A robotic mower drives into its dock and charges through two metal contacts in its nose. This is one of them; both sides use the same part, 120,000 a year.
- Shell: the contact stands up through a slit that is 28.4 mm long and 2.9 mm wide at its narrowest. Below it a boss for a 3.9 mm screw has its face pointing down. From the slit's front end, the boss is 21 mm back and 12 mm to the mower's left, at both contacts.
- Dock: a sprung contact arrives from the front and touches 17 to 22 mm above the boss's face, at every docking.
- Lead: an M3 ring terminal, fitted from below. Its contact pressure must not depend on plastic.
- Current: 3 A at 21 V.
- Rain, hose water and fertiliser reach it.

A conductor that is wiped daily and stands in the rain suggests brass with nickel plating. One 2.5 mm strip, stamped and bent once, makes both the blade and its foot. Fertiliser can give off ammonia, which cracks brass that bending has left under stress. So each part must be stress-relieved after bending, for an hour at about 260 °C, and only then plated.

The blade is 28 mm long, which leaves 0.2 mm of play all round in the slit, and rises 26 mm above the boss's face. Its front corner is cut back as a ramp, 9 mm long and 10 mm high, with rounded corners, so the dock's contact slides up instead of catching. The bend has an inside radius equal to the thickness.

The foot reaches 19 mm sideways and has two holes. A 4.4 mm hole takes the shell's screw. Beside it an M3 thread clamps the terminal metal to metal, so creeping plastic can't loosen it; 2.5 mm of brass gives five turns of thread.

The part in build123d (millimetres):

```python
"""Charging fin. A charging contact: an upright blade with a bent foot, drawn at y = 0. The mower's nose lies toward -x and its left toward -y; the blade's front end is at x = -171, and the boss's face at z = 138. The lead has its own M3 screw in the foot, so that no plastic carries its contact pressure."""

import math
from build123d import *

CLEAR = 4.4
FIN_THICK = 2.5
FIN_PROFILE = [(-171, 153, 2), (-162, 163, 3), (-143, 164, 1.5)]
FIN_FOOT_Z, FIN_FOOT, FIN_SCREW, FIN_TERMINAL = 138, 19, (-150, -12), (-163, -12)  # the screws' y counts from the fin


def outline(corners, z=0.0, grow=0.0):
    """A closed line through clockwise corners (x, y, radius), moved outward by grow."""
    spots, bends = [Vector(x, y, z) for x, y, _ in corners], []
    for k, (spot, corner) in enumerate(zip(spots, corners)):
        come, go = (spot - spots[k - 1]).normalized(), (spots[(k + 1) % len(spots)] - spot).normalized()
        left, right = Vector(-come.Y, come.X), Vector(-go.Y, go.X)
        spot += (left + right) * (grow / (1 + left.dot(right)))
        turn = math.atan2(go.cross(come).Z, come.dot(go))
        radius = max(corner[2] + grow * math.copysign(1, turn), 0.3) if corner[2] else 0
        reach = radius * math.tan(abs(turn) / 2)
        bends.append((spot - come * reach, spot + (go - come).normalized() * radius * (1 / math.cos(turn / 2) - 1), spot + go * reach))
    edges = []
    for bend, following in zip(bends, bends[1:] + bends[:1]):
        if bend[0] != bend[2]:
            edges.append(Edge.make_three_point_arc(*bend))
        edges.append(Edge.make_line(bend[2], following[0]))
    return Wire(edges)


def rod(start, end, d, end_d=None):
    way = Vector(end) - Vector(start)
    plane = Plane(start, z_dir=way)
    return Solid.make_cone(d / 2, end_d / 2, way.length, plane) if end_d else Solid.make_cylinder(d / 2, way.length, plane)


def post(x, y, z0, z1, d):
    return rod((x, y, z0), (x, y, z1), d)


x0, x1, bend = FIN_PROFILE[0][0], FIN_PROFILE[-1][0], FIN_FOOT_Z + FIN_THICK
with BuildPart() as fin:
    with BuildSketch(Plane.XZ):
        add(Face(outline([(x0, bend, 0), *FIN_PROFILE, (x1, bend, 0)])))
    extrude(amount=FIN_THICK / 2, both=True)
    with BuildSketch(Plane.YZ.offset(x0)):
        with Locations((-1.5 * FIN_THICK, bend)):
            Circle(2 * FIN_THICK)
            Circle(FIN_THICK, mode=Mode.SUBTRACT)
            Rectangle(2 * FIN_THICK, 2 * FIN_THICK, align=(Align.MIN, Align.MAX), mode=Mode.INTERSECT)
        with Locations((-FIN_FOOT, FIN_FOOT_Z)):
            Rectangle(FIN_FOOT - 1.5 * FIN_THICK, FIN_THICK, align=(Align.MIN, Align.MAX))
    extrude(amount=x1 - x0)
    add([post(*spot, FIN_FOOT_Z - 5, FIN_FOOT_Z + 1, d) for spot, d in ((FIN_SCREW, CLEAR), (FIN_TERMINAL, 3))], mode=Mode.SUBTRACT)

result = fin.part
```
